This is the right-hand lens, seen from the front, of a pair of sunglasses, 200,000 a year, pressed into a plastic rim and kept there without rattling.

Datum: middle of the front's face, a sphere of 265 mm radius centred straight behind it; x to the right, z up. The opening's corners (x, z, radius) are: 8.4, 12.8, 8.5; 36, 16.5, 130; 61.7, 13.2, 8; 61.4, -11, 12; 39.7, -16, 60; 18.8, -13.5, 17; 11.7, -1.2, 25. The nose is at low x.

A 120 degree V groove runs round it, 2 mm behind the face. Its root lies outside that outline by 0.55 mm at the ends and 0.25 mm along the top, bottom and corners. The wall behind the groove lies 0.3 mm outside the outline at the ends and 0.3 mm inside it along top and bottom. Walls flare 2 to 3 degrees away from the groove.

The long rims may stay sprung by 0.15 mm each; the ends are stiff. Optics: filter category 3, UV400 (ultraviolet blocked up to 400 nm), no power, scratch resistant.

Polycarbonate, tinted in the resin and with a UV400 absorber in it, since a dark lens opens the pupil, is injection moulded with its edge finished in the mould, then dipped in a 15 µm clear hard coat. Since the dye is in the resin, an even tint needs an even wall: 1.8 mm between concentric spheres of 263.9 and 262.1 mm radius. That also keeps the power near -0.01 dioptre.

The edge is a 110 degree V ridge that follows the groove round. It is narrower than the groove's 120 degrees, so its tip bears in the root. To stop rattle, the ridge stands 0.08 mm past the root midway along top and bottom. With the coat that springs each rim by about 0.1 mm, inside the 0.15 allowed. The excess fades to nothing toward the stiff ends. Beside the ridge the moulded edge is 0.05 mm clear of the lips.

At the nose end 0.55 mm is cut off the ridge as a flat. The gate sits there, and its trimmed scar clears the groove.

The part in CadQuery (millimetres):

```python
"""Right lens."""

from math import radians, sin, sqrt, tan
import cadquery as cq

BASE_R = 265  # face, back and lenses are concentric spheres, the optician's base 2
FRONT_T, FRONT_DEPTH = 4, 15
OPENING = [(8.4, 12.8, 8.5), (36, 16.5, 130), (61.7, 13.2, 8), (61.4, -11, 12), (39.7, -16, 60),
           (18.8, -13.5, 17), (11.7, -1.2, 25)]
RIM_DRAFT = 3  # the openings widen from the groove toward face and back
GROOVE_AT = FRONT_T / 2
GROOVE_DEEP = 0.55
LOW_LIP = 0.25
LENS_T, BEVEL_ANGLE = 1.8, 110  # the optician's V bevel
LENS_GRIP, LENS_PLAY = 0.08, 0.05  # the edge beside the ridge is free
LENS_FLAT = 0.55  # off the ridge at the nose end, so that the gate's scar clears the groove


def behind(x, z, depth):
    """The point that lies so deep behind the front's face."""
    return cq.Vector(x, BASE_R - sqrt((BASE_R - depth) ** 2 - x * x - z * z), z)


def deeper(depth):
    """All that lies deeper than this behind the front's face."""
    return cq.Workplane(origin=(0, BASE_R, 0)).sphere(BASE_R - depth)


def rounded(corners):
    """A wire on the XY plane through corners (x, y, radius)."""
    points = [cq.Vector(x, y, 0) for x, y, _ in corners]
    arcs = []
    for i, (_, _, radius) in enumerate(corners):
        corner = points[i]
        back = (points[i - 1] - corner).normalized()
        ahead = (points[(i + 1) % len(points)] - corner).normalized()
        reach = radius / tan(back.getAngle(ahead) / 2)
        arcs.append((corner + back * reach, corner + ahead * reach))
    path = cq.Workplane("XY").moveTo(arcs[-1][1].x, arcs[-1][1].y)
    for start, end in arcs:
        path = path.lineTo(start.x, start.y).tangentArcPoint((end.x, end.y), relative=False)
    return path.wire().val()


def lips(outward):
    """Heights of the groove's front and rear lip where the opening's edge faces that way; both are low in the corners."""
    endwise = sin(radians(90) * (outward.x ** 2 - outward.y ** 2))
    return [LOW_LIP + (GROOVE_DEEP - LOW_LIP) * max(way * endwise, 0) ** 2 for way in (1, -1)]


def vee_plug(angle, grip, wall, draft):
    """A plug through the right opening with a V ridge; it stands past the groove's root by grip at mid-length, and past the lips by wall."""
    line, count = rounded(OPENING), 72
    span = line.BoundingBox()
    slope, flare = tan(radians(angle / 2)), GROOVE_AT * tan(radians(draft))
    sections = []
    for k in range(count):
        point, outward = line.positionAt(k / count), cq.Vector(0, 0, 1).cross(line.tangentAt(k / count))
        fore, aft = lips(outward)
        ridge = grip * sin(radians(180) * (point.x - span.xmin) / span.xlen) ** 2
        rows = [(-1, wall + flare), (GROOVE_AT - (fore + ridge - wall) * slope, wall), (GROOVE_AT, fore + ridge),
                (GROOVE_AT + (aft + ridge - wall) * slope, fore - aft + wall), (FRONT_T + 1, fore - aft + wall + flare)]
        points = [behind(point.x + outward.x * out, point.y + outward.y * out, depth) for depth, out in rows]
        sections.append([cq.Vector(points[0].x, -FRONT_T, points[0].z), *points,
                         cq.Vector(points[-1].x, FRONT_DEPTH, points[-1].z)])
    rings = [cq.Edge.makeSpline(list(ring), periodic=True, parameters=list(range(count + 1))) for ring in zip(*sections)]
    wires = [cq.Wire.assembleEdges([ring.trim(ring.paramAt(k / 4), ring.paramAt((k + 1) / 4)) for k in range(4)])
             for ring in rings]
    return cq.Workplane(obj=cq.Solid.makeLoft(wires, True))


def make_right_lens():
    lens = (
        vee_plug(BEVEL_ANGLE, LENS_GRIP, -LENS_PLAY, -RIM_DRAFT)
        .intersect(deeper(GROOVE_AT - LENS_T / 2))
        .cut(deeper(GROOVE_AT + LENS_T / 2))
    )
    flat_at = lens.val().BoundingBox().xmin + LENS_FLAT
    return lens.cut(cq.Workplane("YZ", origin=(flat_at, 0, 0)).rect(100, 100).extrude(-20))


result = make_right_lens()
```
